Behind the scrubbing brush of a floor cleaning robot, a curved squeegee gathers the water for suction. This is its rear wiping edge. Heights are from the lowest line of the new brush.

- Holder: a wall whose rear face is an arc of 710 mm radius, spanning 16 degrees to each side of the middle. It reaches from 14 mm up to a plate at 39 mm.
- Clamp: a steel strap from 18 to 34 mm, with M4 bolts at ±3, ±8.5 and ±14 degrees, 26 mm high.
- The brush's bristles sink a little under load; the edge must then meet the floor along its whole length.
- Drive speed 0.8 m/s, over tiles and joints, with water, grit and neutral detergent. No oil.
- A wearing part, changed by the operator.
- 1,500 a year for new machines, plus spares.

Wear and bending on a wet floor decide the material: natural rubber resists both well. Oil would swell it, but none is expected.

The blade is a flat strip, 2 mm thick, cut from sheet with a steel-rule die. The holder bends it to its arc, so a spare can be sold flat and needs no mould. It spans 15.8 degrees to each side, just inside the holder's ends.

The lower edge stands at 0.5 mm, so the bristles touch first and the blade meets the floor as they sink. From there 17.5 mm is free up to the strap, which lets the edge trail and pass over tile joints. The top is at 37 mm, 2 mm under the holder's plate. Six 4.5 mm holes take the bolts. The edge has no notches, because any gap here would leave a line of water.

CAD program (CadQuery, mm):

```python
"""Rear blade."""

import math

import cadquery as cq

CLEAR = {3: 3.4, 4: 4.5, 5: 5.5, 6: 6.6, 8: 8.5, 10: 10.5}  # clearance holes, ISO 273
SQUEEGEE_R = 700
SQUEEGEE_Y = 140
SQUEEGEE_ANGLE = 16
SQUEEGEE_GAP, SQUEEGEE_BOLTS, SQUEEGEE_BOLT_Z, BLADE_T = 20, (-14, -8.5, -3, 3, 8.5, 14), 26, 2

SQUEEGEE_CENTRE = (0, SQUEEGEE_Y - SQUEEGEE_R, 0)


def on_arc(radius, angle):
    """A point about the squeegee's centre, so many degrees to the side of its middle."""
    a = math.radians(angle)
    return radius * math.sin(a), radius * math.cos(a)


def bolt_holes():
    hole = (
        cq.Workplane("XZ", origin=(0, SQUEEGEE_Y, SQUEEGEE_BOLT_Z))
        .circle(CLEAR[4] / 2)
        .extrude(25, both=True)
    )
    axis_end = (0, SQUEEGEE_Y - SQUEEGEE_R, 1)
    return [hole.rotate(SQUEEGEE_CENTRE, axis_end, angle) for angle in SQUEEGEE_BOLTS]


BLADE_Z = (0.5, 37)
BLADE_ANGLE = SQUEEGEE_ANGLE - 0.2
inner = SQUEEGEE_R + SQUEEGEE_GAP / 2
outer = inner + BLADE_T

strip = (
    cq.Workplane("XY", origin=SQUEEGEE_CENTRE)
    .workplane(offset=BLADE_Z[0])
    .moveTo(*on_arc(inner, -BLADE_ANGLE))
    .threePointArc((0, inner), on_arc(inner, BLADE_ANGLE))
    .lineTo(*on_arc(outer, BLADE_ANGLE))
    .threePointArc((0, outer), on_arc(outer, -BLADE_ANGLE))
    .close()
    .extrude(BLADE_Z[1] - BLADE_Z[0])
)
for hole in bolt_holes():
    strip = strip.cut(hole)

result = strip
```
